A 430 g lidar stands on the 2 mm nylon roof of a drone's housing. Its screws would dig into the nylon, so we want a backing piece under the roof. All sizes are in mm from the lidar's axis.

The lidar has four M3 threads, 6 deep, on a 60 circle at 45° to the nose. Two 2 mm dowels, 29 to the left and right, end inside the roof's thickness and must not be able to drop out. Two 3 mm pegs, 2.5 long, hang from the roof to hold the piece during assembly, one 31 ahead and 31 left, the other 31 back and 31 right.

Under the roof there is 6 of height before the radio, screw heads included. The side walls are 47 away. Slanted walls cut off the front corners, through the points 42 ahead, 34 aside and 34 ahead, 42 aside. In a hard landing the lidar presses with 50 N. Every gram counts. Make it for 60 drones a year.

The piece has to spread four screw loads over soft nylon and stay stiff, so it is a metal plate: 3 mm aluminium 6061, laser-cut and anodised. With 1.65 for the screw heads it takes 4.7 of the 6 mm of height. An M3 x 10 screw passes plate and roof and still has 5 mm in the lidar's thread.

An 84 square reaches past screws and pegs on all sides. Its corners are rounded by 20, because with a radius under about 14 the front ones would meet the slanted walls.

The middle does no clamping, so a 44 bore takes out 12 g. Its edge is 22 from the axis, which leaves solid plate under the dowels at 29, and this shuts them in.

All six holes are 3.6. Over the 3 mm pegs that is loose enough to drop on by hand, and the screws then find their threads through a printed roof that may be slightly off size.

The part in OpenSCAD (millimetres):

```openscad
// Lidar plate. Backs the roof: the lidar's four screws clamp the roof between it and the lidar's base, and it shuts the pins in.

$fn = 96;
eps = 0.01;

SIDES = [-1, 1];
LOOSE_3 = 3.6;
LIDAR_PCD = 60;
BACKING = 84;
BACKING_T = 3;
BACKING_R = 20;
BACKING_BORE = 44;
PEG_AT = 31;

LIDAR_HOLES = [for (a = [45:90:315]) LIDAR_PCD / 2 * [cos(a), sin(a)]];
LIDAR_PEGS = [for (s = SIDES) [s * PEG_AT, s * PEG_AT]];

// Through holes along z, in the plate.
module drill(points, diameter) {
    for (p = points)
        translate([p[0], p[1], -eps])
            cylinder(d = diameter, h = BACKING_T + 2 * eps);
}

module plate() {
    difference() {
        linear_extrude(BACKING_T)
            offset(r = BACKING_R)
                square(BACKING - 2 * BACKING_R, center = true);
        drill([[0, 0]], BACKING_BORE);
        drill(concat(LIDAR_HOLES, LIDAR_PEGS), LOOSE_3);
    }
}

plate();
```
